The user pulls a grinder down into the cut by this handle, with one hand, often gloved. It stands on a flat seat 22 mm wide on the edge of the arm. Behind the seat are a 5 mm wall with an 8.5 mm hole and a trapped M8 nut, whose far face lies 12.4 mm below the seat. The handle must screw in there and not work loose from its own fastening. Pull is up to 50 N, sideways to the handle, anywhere along it. The hand must not slide down onto the arm. Sparks and warm dust reach it. One per stand, 20,000 a year.

A hand needs about 90 mm, and below it something to stop it sliding. The grip is 122 mm high: a flange 51 mm across near the foot, then a shank that widens from 24 to 34 mm, and a 40 mm bead at the top. Rings, raised ovals and sunk diamonds, 0.5 to 0.6 mm in relief, help a glove hold.

It is glass-filled nylon, PA6-GF30, moulded round the head of an M8 x 20 hexagon bolt. The hexagon cannot turn in the plastic. The bolt stands 15 mm out, which passes right through the nut. At worst, 50 N at the top puts 50 x 122 = 6.1 N m on the stud, about 195 MPa, well within a standard bolt.

A solid grip would sink and take minutes to cool, so it is cored from the top to a wall of about 3 mm. The core stops 13.5 mm above the seat and leaves 3.2 mm over the bolt's head.

CAD program (CadQuery, mm):

```python
"""Grip. Moulded round the head of an M8 bolt."""

import cadquery as cq

GRIP_H, GRIP_HUB_R, GRIP_FLANGE, GRIP_NECK, GRIP_TOP, GRIP_BEAD_R = 122, 10.5, (25.5, 10), (12, 25), (17, 108), 20
RELIEF = 0.6
OVAL = (20, 36)
OVAL_AT = 47
SHIELD = (22, 46)
SHIELD_AT = 102
DIAMONDS, DIAMOND_AT = [(21, 68), (11, 46)], 71
GRIP_SHELL, GRIP_FLOOR, STUD_L, STUD_IN = 3, 13.5, 20, 5
METRIC = {5: (8, 4.7, 8.5), 6: (10, 5.2, 10), 8: (13, 6.8, 13), 10: (16, 8.4, 16)}  # across flats, nut height, cap head


def rounded(*corners):
    """A polygon whose corners are (x, y) or (x, y, radius)."""
    points = [c[:2] for c in corners]
    outline = cq.Sketch().polygon(points + points[:1])
    for x, y, r in [c for c in corners if len(c) == 3]:
        outline = outline.vertices(cq.selectors.NearestToPointSelector((x, y, 0))).fillet(r).reset()
    return outline


def turned(outline):
    return cq.Workplane("XZ").placeSketch(outline).revolve(360, (0, 0, 0), (0, 1, 0))


def grip_core():
    """The grip's hollow, open at the top."""
    return turned(rounded(
        (0, GRIP_FLOOR),
        (GRIP_NECK[0] - GRIP_SHELL - 0.5, GRIP_FLOOR, 2),
        (GRIP_TOP[0] - GRIP_SHELL, GRIP_TOP[1]),
        (GRIP_BEAD_R - GRIP_SHELL - 0.5, GRIP_H - 6),
        (GRIP_BEAD_R - GRIP_SHELL - 0.3, GRIP_H),
        (0, GRIP_H),
    ))


def make_grip_stud():
    return make_hex_bolt(8, STUD_L).translate((0, 0, STUD_IN))


def grip_body():
    """The grip's outside, with its rings, raised ovals and shields, and sunk diamonds."""
    (flange_r, flange_z), (neck_r, neck_z), (top_r, top_z) = GRIP_FLANGE, GRIP_NECK, GRIP_TOP

    def cone(grow):
        return cq.Workplane(obj=cq.Solid.makeCone(neck_r + grow, top_r + grow, top_z - neck_z, cq.Vector(0, 0, neck_z)))

    outline = rounded(
        (0, 0),
        (GRIP_HUB_R - 0.3, 0),
        (GRIP_HUB_R, flange_z + 3.5, 1.5),
        (flange_r, flange_z - 1, 1),
        (flange_r, flange_z + 1.5, 1),
        (neck_r, flange_z + 6, 8),
        GRIP_NECK,
        GRIP_TOP,
        (top_r + 0.3, top_z + 4, 4),
        (GRIP_BEAD_R, GRIP_H - 6, 4),
        (GRIP_BEAD_R, GRIP_H, 2),
        (0, GRIP_H),
    )
    rings = [
        (neck_r + (top_r - neck_r) * (z - neck_z) / (top_z - neck_z) + 0.5, z)
        for z in (neck_z + 1, top_z - 4, top_z - 1)
    ]
    grip = turned(outline.push(rings).circle(1, mode="s").reset())

    oval = cq.Workplane("YZ", origin=(0, 0, OVAL_AT)).ellipse(OVAL[0] / 2, OVAL[1] / 2).extrude(flange_r, both=True)
    above = cq.Workplane("XY", origin=(0, 0, SHIELD_AT)).box(
        4 * flange_r, 2 * SHIELD[0], SHIELD[1], centered=(True, True, False)
    )
    shield = (
        cq.Workplane("YZ", origin=(0, 0, SHIELD_AT))
        .ellipse(SHIELD[0] / 2, SHIELD[1] / 2)
        .extrude(flange_r, both=True)
        .cut(above)
    )
    for pad in (oval, shield):
        grip = grip.union(pad.intersect(cone(RELIEF)))

    for w, h in DIAMONDS:
        outer, inner = [
            [(k * w / 2, 0), (0, k * h / 2), (-k * w / 2, 0), (0, -k * h / 2)] for k in (1, 1 - 2.6 / w)
        ]
        diamond = (
            cq.Workplane("XZ", origin=(0, 0, DIAMOND_AT))
            .polyline(outer).close()
            .polyline(inner).close()
            .extrude(flange_r, both=True)
        )
        grip = grip.cut(diamond.cut(cone(-RELIEF)))
    return grip


def shank(d, length):
    return cq.Workplane("XY").circle(d / 2).extrude(-length).faces("<Z").edges().chamfer(0.6)


def make_hex_bolt(d, length):
    flats = METRIC[d][0]
    head = cq.Workplane("XY").circle(flats * 0.58).extrude(5.3).faces(">Z").edges().chamfer(0.8)
    hexagon = (
        cq.Workplane("XY")
        .polygon(6, flats, circumscribed=True)
        .extrude(5.3)
        .rotate((0, 0, 0), (0, 0, 1), 30)
    )
    return head.intersect(hexagon).union(shank(d, length))


result = grip_body().cut(grip_core()).cut(make_grip_stud())
```
